This part closes a 438 x 95 x 43.65 mm rack power unit from below and at both ends, and the unit hangs from it. Measure from the bottom front edge at mid-width. The cover's two 14 mm lips rest on the part along front and rear, with M3 threads at x = ±65 and ±195, 9 mm in from each long edge. Over the last 3.2 mm at each end the cover's lips and walls are cut away, up to 3.2 mm above the underside of this part. Between its front and rear walls the cover leaves 92.6 mm, and its top's underside is 42.4 mm up. At each end a rack ear is held by four M3 screws on a 24 mm square, centred 21.8 mm up and 21.8 mm behind the front face; the customer may move the ears to the same place at the rear face. The unit weighs 1.7 kg, and a plug may push with 60 N. It carries mains, so this part must be earthed: an M4 stud, welded to the floor's inner face before coating at x = 160 and 28 mm behind the front face, takes the earth lead, and its thread stays free of powder. Another unit may sit directly below, so nothing may stand out underneath. Dry rooms; 20,000 a year.

Floor and end walls are one piece of 1.2 mm DC01 steel, pierced and blanked in a die, folded and powder-coated. The ears' load therefore goes straight into the floor, with no joint at the ends.

The sheet alone would give an M3 screw barely two and a half turns. Each ear hole is therefore extruded into a collar 1.2 mm high, which makes 2.4 mm of thread, as much as a nut. Each end wall has eight of them, four for each ear position.

The end walls are 91.6 mm wide and 41.9 mm high, so 0.5 mm remains to the cover's front, rear and top for coating and bend error. Only their lowest 2.6 mm keeps the full 95 mm depth.

The eight floor holes are 3.6 mm, countersunk to 5.4 mm. The sink is 0.9 mm deep, so it stays within the sheet and the heads lie flush.

The earth stud is a bought piece and is not drawn here. It is welded on by capacitor discharge, which leaves the underside flat, and its thread is masked while the part is coated.

The part in FreeCAD (millimetres):

```python
"""Base. Floor and end walls."""

import FreeCAD as App
import Part
from FreeCAD import Vector

HEIGHT = 43.65
WIDTH, DEPTH = 438, 95
SHEET, BEND_R = 1.21, 0.8
FOLD = SHEET + BEND_R
WALL_GAP, WALL_STEP, WALL_CORNER = 0.5, 2.6, 1.5  # the end walls stand inside the cover
WALL_W, WALL_H = DEPTH - 2 * (SHEET + WALL_GAP), HEIGHT - SHEET - WALL_GAP
SCREW_D, COLLAR = 3, 1.2  # every screw is M3; sheet and tapped collar together are as long as a nut
CASE_SCREWS = [(x, y) for x in (-195, -65, 65, 195) for y in (9, DEPTH - 9)]
SINK_D, SINK_HOLE = 5.4, 3.6
EAR_LEG = HEIGHT
EAR_PITCH = 24
EAR_SCREWS = [(EAR_LEG / 2 + i * EAR_PITCH / 2, j * EAR_PITCH / 4 * 2) for i in (-1, 1) for j in (-0.5, 0.5)] if False else [
    (EAR_LEG / 2 + i * EAR_PITCH / 2, j * EAR_PITCH / 2) for i in (-1, 1) for j in (-1, 1)
]
END_HOLES = [(y, HEIGHT / 2 + z) for v, z in EAR_SCREWS for y in (v, DEPTH - v)]  # either face may look forward


def fillet_along(body, axis, radius):
    """Round the straight edges that run along the axis."""
    edges = [e for e in body.Edges if e.tangentAt(e.FirstParameter).cross(axis).Length < 1e-6]
    return body.makeFillet(radius, edges)


def collars(body, normal, places, t=SHEET, h=COLLAR):
    """Extruded, tapped holes; the places lie on the sheet's inner face and the normal looks inward."""
    reach = max(t, h)
    rims = [Part.makeCylinder((SCREW_D + t) / 2, h, p, normal) for p in places]
    holes = [Part.makeCylinder(SCREW_D / 2, 2 * reach, p - normal * reach, normal) for p in places]
    return body.multiFuse(rims).cut(holes)


inside = fillet_along(
    Part.makeBox(WIDTH - 2 * SHEET, DEPTH, 2 * (HEIGHT - SHEET), Vector(SHEET - WIDTH / 2, 0, SHEET)),
    Vector(0, 1, 0),
    BEND_R,
)
end = fillet_along(
    Part.makeBox(2 * WIDTH, WALL_W, 2 * WALL_H, Vector(-WIDTH, (DEPTH - WALL_W) / 2, -WALL_H)),
    Vector(1, 0, 0),
    WALL_CORNER,
).fuse(Part.makeBox(2 * WIDTH, DEPTH, 2 * WALL_STEP, Vector(-WIDTH, 0, -WALL_STEP)))
base = fillet_along(
    Part.makeBox(WIDTH, DEPTH, 2 * HEIGHT, Vector(-WIDTH / 2, 0, 0)),
    Vector(0, 1, 0),
    FOLD,
)
base = base.cut(inside).common(end)
for s in (-1, 1):
    places = [Vector(s * (WIDTH / 2 - SHEET), y, z) for y, z in END_HOLES]
    base = collars(base, Vector(-s, 0, 0), places)

# the case screws are sunk from below
for x, y in CASE_SCREWS:
    sink = Part.makeCone(SINK_D / 2, SINK_HOLE / 2, (SINK_D - SINK_HOLE) / 2, Vector(x, y, 0))
    hole = Part.makeCylinder(SINK_HOLE / 2, 2 * SHEET, Vector(x, y, 0))
    base = base.cut(hole).cut(sink)

result = base.removeSplitter()
Part.show(result)
```
